This is the visible skin of a vintage desk lamp's round base, 4,000 a year, used indoors and wiped clean; it hides an iron ballast and should look like turned metal, on a ledge 210 mm deep. Heights are from the ballast's underside, where the cover should end: the iron offers a flat boss 40 mm across at 13.7 mm and a flat land from 77 to 84 mm radius at 11.2 mm, and between them it falls straight from 12.4 mm at 22 mm radius to 10.4 mm at 76 mm. Its outside is 178 mm across below a shoulder that slopes in to 84 mm radius at the land, a 13.4 mm threaded tube passes up the axis, and a 30 mm collar presses on the centre from above.

The cover has to come down 2.5 mm between the boss and the land. Five fine steps of 0.5 mm do that, 13 mm apart from a radius of 23 mm, and give the look of turned rings. They stay roughly 1 mm above the sloping iron, so the sheet rests only on the two flat seats.

It is spun from 0.76 mm DC01 steel over a one-piece mandrel. It draws off along the axis, so a step in the face could run either way; all five fall outward because the land lies below the boss, and any rise would have to be won back. Only a wall that turned inward below the edge would lock the cover on the tool, and this one is straight. The edge turns down with a 6.5 mm inside radius, which is easy to spin and clears the iron's shoulder. The outside is 182 mm across, well within the ledge, with 1.2 mm of room around the ballast.

The wall ends level with the iron's underside. The centre hole is 14 mm, and the collar squeezes the sheet directly against the boss, so the clamp does not bend it.

The part in OpenSCAD (millimetres):

```openscad
// Base cover, face down.
//
// z = 0 is its inside on the boss; +z runs down to the iron's underside, at BOSS_H.

$fn = 96;

BASE_D = 182;
BASE_H = 16;
BASE_EDGE = 6.5;
COVER_T = 0.76;
RINGS = 5;
RING_FIRST = 23;
RING_PITCH = 13;
RING_DROP = 0.5;
RING_RUN = 1;
BASE_HOLE = 14;
FELT_T = 1.5;
BOSS_H = BASE_H - COVER_T - FELT_T;

r = BASE_D / 2 - COVER_T;

// The cover's inside, face down: flat rings that step toward the rounded edge.
// Gives the points along each rounded corner, moved outward by offset.
function cover_line(offset) =
    let (
        slope = atan2(RING_DROP, RING_RUN),
        // corner x, z, heading before and after, radius (negative where the line turns right)
        corners = [
            for (k = [0 : RINGS - 1])
                let (ring = RING_FIRST + k * RING_PITCH)
                each [
                    [ring, k * RING_DROP, 0, slope, 1.6],
                    [ring + RING_RUN, (k + 1) * RING_DROP, slope, 0, -2.3]
                ],
            [r, RINGS * RING_DROP, 0, 90, BASE_EDGE]
        ]
    )
    [for (c = corners) each corner_arc(c[0], c[1], c[2], c[3], c[4], offset)];

function corner_arc(x, z, a0, a1, radius, offset) =
    let (
        setback = radius * tan((a1 - a0) / 2),
        cx = x - setback * cos(a0) - radius * sin(a0),
        cz = z - setback * sin(a0) + radius * cos(a0),
        steps = ceil($fn * abs(a1 - a0) / 360)
    )
    [
        for (i = [0 : steps])
            let (a = a0 + (a1 - a0) * i / steps)
            [cx + (radius + offset) * sin(a), cz - (radius + offset) * cos(a)]
    ];

function reversed(points) = [for (i = [len(points) - 1 : -1 : 0]) points[i]];

thickness = COVER_T;

module profile() {
    polygon([
        [BASE_HOLE / 2, 0],
        each cover_line(0),
        [r, BOSS_H],
        [r + thickness, BOSS_H],
        each reversed(cover_line(thickness)),
        [BASE_HOLE / 2, -thickness]
    ]);
}

rotate_extrude($fn = 360)
    profile();
```
